This is the left wall of a stair climber's track chassis, and it locates every axle on that side. Measured in mm from the platform pivot (x rearward, z up), it takes a welded 40 mm boss at (0, 0), pulled forward with 4.4 kN by a bush centred 18 inboard of the wall; a 62 mm bearing housing at (-909, -110.5) with four M6 bolts on a 76 mm circle; a 54 mm boss at (-135, -126); and a 20 mm axle at (-62, -125.5).

Two sliding blocks have tongues 36 long and 26 across flats. One, at (117, 44) on a line rising rearward at 40 degrees, moves 3 up and 11.5 down. The other, at (-635, -130), moves 2 forward and 12.3 back. A lug 34 wide for the tension screw is welded to the outer face, 60 to 65 up the 40 degree line from the first block. The lower edge follows the floor pan that is welded to it. Covers screw down at z -28.5 with M4 screws 15 inboard, at x -755, -645, -205, -185 and -80. A crank with a 15 mm socket must reach a shaft at (-834, -110.5), whose end lies 57 inboard of the wall and turns at 3000 rpm when the tracks run. We need 150 a year.

All the axes must agree with each other, so one laser cut makes every bore and slot in a single 4 mm S355 plate. At the pivot boss, 4.4 kN over 40 × 4 mm presses with only 28 MPa, but it pulls 20 mm from the plate's middle, and those 88 N m bend the plate round the boss. Reckoned as a wide plate, 3M/(πrt²) with r 20 and t 4 gives about 260 MPa, against a yield of 355. But this plate ends 16 mm in front of the boss and 14 above it. If the plate behind the boss has to take it all, the stress doubles to about 520 MPa, so the plate alone could yield here. It therefore gets a doubler of 3 mm S355, welded all round to the outer face and to the boss: a 60 mm disc round the boss, with a tongue from x -30 to 12 that runs down to z -80, clear of the tension spring. The middle of the doubled plate lies 21.5 mm from the pull, which makes 95 N m there. In the tongue, 3M/(bt²) with b 42 and t 7 then gives 138 MPa of shear, against 205 at yield. Beside the tongue the plate reaches out both ways, and the first sum, with r 26 for the tongue's area, gives about 200 MPa. So the pivot sets the thickness, and the plate must not be made thinner. The 4 mm also keeps a plate of 1.15 m flat and gives the blocks an edge to slide on.

The bosses and the housing get 0.2 mm of clearance. The slots are 26.3 mm high, 0.3 more than the tongues, and end exactly where the travel ends, so the plate is also the stop.

For the covers, four tabs 40 mm wide are bent inwards, with 4 mm of relief on each side so that the bend doesn't tear into the plate. The tab at x -195 takes two screws. A 24 mm hole passes the crank's socket with 4.5 mm to spare all round. Left open, it would let a finger reach the spinning shaft 57 mm behind it, so a snap-in plug for a 24 mm hole in 4 mm plate closes it. The plug is pulled out only for cranking, with the power off, and goes back in before the tracks run. Two larger windows are cut in the same run.

CAD program (CadQuery, mm):

```python
"""Left side plate, with the doubler at its pivot. The rescue crank reaches the motor's shaft through it."""

import math
import cadquery as cq

CLEAR = {3: 3.4, 4: 4.5, 5: 5.5, 6: 6.6, 8: 9, 10: 11}  # clearance holes


def polar(length, angle, start=(0, 0)):
    return (start[0] + length * math.cos(math.radians(angle)), start[1] + length * math.sin(math.radians(angle)))


def slope(angle):
    return math.tan(math.radians(angle))


AXLE = (-110, 75)
PIVOT = (45, 208)
RECLINE = 5.5
TOOTH_H = 6
BELT_BODY = 6
TREAD_H = 15
IDLER_R = 55
HEEL_R = 40
CHASSIS_Z = polar(math.dist(AXLE, PIVOT), math.degrees(math.atan2(PIVOT[1] - AXLE[1], PIVOT[0] - AXLE[0])) - RECLINE, AXLE)[1]
RUN_Z = TREAD_H + BELT_BODY + TOOTH_H - CHASSIS_Z  # where the lower run's teeth ride
SPROCKET, HEEL = (-909, RUN_Z + IDLER_R), (-62, RUN_Z + HEEL_R)
TAIL_ANGLE, TAIL_RUN = 40, 246
IDLER = polar(IDLER_R - HEEL_R, TAIL_ANGLE + 90, polar(TAIL_RUN, TAIL_ANGLE, HEEL))
PLATE_Y, PLATE_T, PLATE_TOP, PLATE_BEND = 209, 4, -40.5, 8
TAB_TOP = PLATE_TOP + PLATE_BEND + PLATE_T
HOOD_SEAM_X, TAB_W, TAB_L, TAB_SCREW_Y = -195, 40, 26, 194
TAB_X, TAB_RELIEF = (-755, -645, HOOD_SEAM_X, -80), 4
HOOD_SCREW_X = [x + step for x in TAB_X for step in ((-10, 10) if x == HOOD_SEAM_X else (0,))]
WINDOWS = [(-550, -80, 90, 50), (-269, -89, 30, 48)]  # x, z, length, height; out of a finger's reach of the gears; both side plates have them, but only in the right one does the second admit the crank to the tilt actuator
PAN_T = 1
PAN_NOSE_X = -968
PAN_CHAMFER = 30
PAN_HEEL_X = -40
NOSE_TOP = -76
FLOOR_Z, HEEL_RISE, HUMP_X, HUMP_H, KNEE_FOLD = RUN_Z, 7, -380, 68, 16
PAN_Z = FLOOR_Z - PAN_T
EAR_FACE = 65
EAR_W = 34
EAR_NECK = 50
TAKE_UP = (-3, 11.5)
TONGUE_D = 36
TONGUE_FLATS = 26
TONGUE_PLAY = 0.3
AXLE_D = 20
BOSS_D = 40
DOUBLER_D, DOUBLER_T, DOUBLER_TONGUE = 60, 3, (-30, 12, -80)  # the tongue's front, rear and foot
KNEE_BOSS_D = 54
HOUSING_D = 62
HOUSING_SCREW_R = 38
GEAR_MODULE = 2.5
GEAR_TEETH = 39
PINION_TEETH = 21
REDUCER = (SPROCKET[0] + GEAR_MODULE * (GEAR_TEETH + PINION_TEETH) / 2, SPROCKET[1])
CRANK_HOLE = 24  # closed by a snap-in plug, except for cranking
KNEE_SHAFT = (-135, -126)
KNEE = (-385, -141)
KNEE_ROD = (-635, -130)
HUMP = [(HUMP_X - HUMP_H / slope(KNEE_FOLD), PAN_Z), (HUMP_X, PAN_Z + HUMP_H), (HUMP_X + (HUMP_H - HEEL_RISE) / slope(KNEE_FOLD), PAN_Z + HEEL_RISE)]


def outline(points):
    """A closed outline on XZ from corners (x, z, radius)."""
    drawing = cq.Workplane("XZ")
    for k, (x, z, radius) in enumerate(points):
        corner = cq.Vector(x, z)
        back = (cq.Vector(*points[k - 1][:2]) - corner).normalized()
        on = (cq.Vector(*points[(k + 1) % len(points)][:2]) - corner).normalized()
        half = back.getAngle(on) / 2
        lead = radius / math.tan(half)
        start, end = corner + back * lead, corner + on * lead
        middle = corner + (back + on).normalized() * (radius / math.sin(half) - radius)
        drawing = drawing.lineTo(start.x, start.y) if k else drawing.moveTo(start.x, start.y)
        drawing = drawing.threePointArc((middle.x, middle.y), (end.x, end.y))
    return drawing.close()


def circle_of(radius, count, first=45, center=(0, 0)):
    return [polar(radius, first + 360 * k / count, center) for k in range(count)]


def heading(a, b):
    return math.degrees(math.atan2(b[1] - a[1], b[0] - a[0]))


def on_tail(along, up):
    """(x, z) of a point measured from the idlers' axle, along the tail and square to it."""
    return polar(up, TAIL_ANGLE + 90, polar(along, TAIL_ANGLE, IDLER))


PAN_BOTTOM = [(PAN_NOSE_X, PAN_Z + PAN_CHAMFER), (PAN_NOSE_X + PAN_CHAMFER, PAN_Z), *HUMP, (PAN_HEEL_X, PAN_Z + HEEL_RISE)]
HOOD_KNEE_X = PAN_NOSE_X + TAB_TOP - NOSE_TOP - 2
FOLDED_KNEE = polar(math.dist(KNEE, KNEE_SHAFT), heading(KNEE_SHAFT, KNEE) - KNEE_FOLD, KNEE_SHAFT)
ROD_TRAVEL = FOLDED_KNEE[0] - math.sqrt(math.dist(KNEE, KNEE_ROD) ** 2 - (FOLDED_KNEE[1] - KNEE_ROD[1]) ** 2) - KNEE_ROD[0]
ROD_SLIDE = (-2, round(ROD_TRAVEL + 0.05, 1))


def window(place, length, height, radius, angle=0):
    """A cutter through the plate, with rounded corners."""
    return (
        cq.Workplane("XZ", origin=(place[0], 0, place[1]))
        .transformed(rotate=(0, 0, angle))
        .rect(length, height)
        .extrude(PLATE_T)
        .edges("|Y")
        .fillet(radius)
    )


def tongue_slot(place, travel, angle=0):
    """For a block that slides from travel[0] to travel[1] along the slot, where it stops."""
    middle = polar(sum(travel) / 2, angle, place)
    return window(middle, travel[1] - travel[0] + TONGUE_D, TONGUE_FLATS + TONGUE_PLAY, 4, angle)


# The inner face lies on y = 0, and the tabs for the hoods turn in. The end of the rod block's slot stops the folded knee.
neck, root = EAR_FACE + 4, PLATE_TOP - 2
corners = [(PAN_NOSE_X, NOSE_TOP - 2, 8), *[(*corner, 2) for corner in PAN_BOTTOM[:-1]], (*PAN_BOTTOM[-1], 20), (*on_tail(-60, -IDLER_R), 20),
           (*on_tail(EAR_NECK, -EAR_W / 2), 20), (*on_tail(neck, -EAR_W / 2), 3), (*on_tail(neck, EAR_W / 2), 3), (*on_tail(EAR_NECK, EAR_W / 2), 20),
           (36, 34, 20), (-32, 34, 30), (-39, TAB_TOP, 8), (HOOD_KNEE_X + 2, TAB_TOP, 8)]
plate = (
    outline(corners)
    .pushPoints([SPROCKET]).circle((HOUSING_D + 0.2) / 2)
    .pushPoints([HEEL]).circle((AXLE_D + 0.3) / 2)
    .pushPoints([KNEE_SHAFT]).circle((KNEE_BOSS_D + 0.2) / 2)
    .pushPoints([(0, 0)]).circle((BOSS_D + 0.2) / 2)
    .pushPoints(circle_of(HOUSING_SCREW_R, 4, center=SPROCKET)).circle(CLEAR[6] / 2)
    .pushPoints([REDUCER]).circle(CRANK_HOLE / 2)
    .extrude(PLATE_T)
    .cut(tongue_slot(IDLER, TAKE_UP, TAIL_ANGLE + 180))
    .cut(tongue_slot(KNEE_ROD, ROD_SLIDE))
)
for x, z, length, height in WINDOWS:
    plate = plate.cut(window((x, z), length, height, 12))

for x in TAB_X:
    plate = plate.cut(window((x, root + 10), TAB_W + 2 * TAB_RELIEF, 20, 2))
    tab = (
        cq.Workplane("YZ", origin=(x, 0, 0))
        .moveTo(-PLATE_T, root - 1)
        .lineTo(-PLATE_T, PLATE_TOP)
        .tangentArcPoint((PLATE_BEND, TAB_TOP), relative=False)
        .lineTo(TAB_L - PLATE_T, TAB_TOP)
        .lineTo(TAB_L - PLATE_T, TAB_TOP - PLATE_T)
        .lineTo(PLATE_BEND, TAB_TOP - PLATE_T)
        .tangentArcPoint((0, PLATE_TOP), relative=False)
        .lineTo(0, root - 1)
        .close()
        .extrude(TAB_W / 2, both=True)
    )
    plate = plate.union(tab)

hood_screws = (
    cq.Workplane("XY", origin=(0, 0, TAB_TOP))
    .pushPoints([(x, PLATE_Y - TAB_SCREW_Y) for x in HOOD_SCREW_X])
    .circle(4 / 2)
    .extrude(-PLATE_T)
)
plate = plate.cut(hood_screws)

# the doubler, welded to the outer face
front, rear, foot = DOUBLER_TONGUE
doubler = (
    cq.Workplane("XZ", origin=(0, -PLATE_T, 0))
    .moveTo(front, 0)
    .threePointArc((0, DOUBLER_D / 2), (rear, -math.sqrt((DOUBLER_D / 2) ** 2 - rear ** 2)))
    .lineTo(rear, foot + 4)
    .tangentArcPoint((rear - 4, foot), relative=False)
    .lineTo(front + 4, foot)
    .tangentArcPoint((front, foot + 4), relative=False)
    .close()
    .pushPoints([(0, 0)])
    .circle(BOSS_D / 2 + 0.1)
    .extrude(DOUBLER_T)
)

result = plate.union(doubler)
```
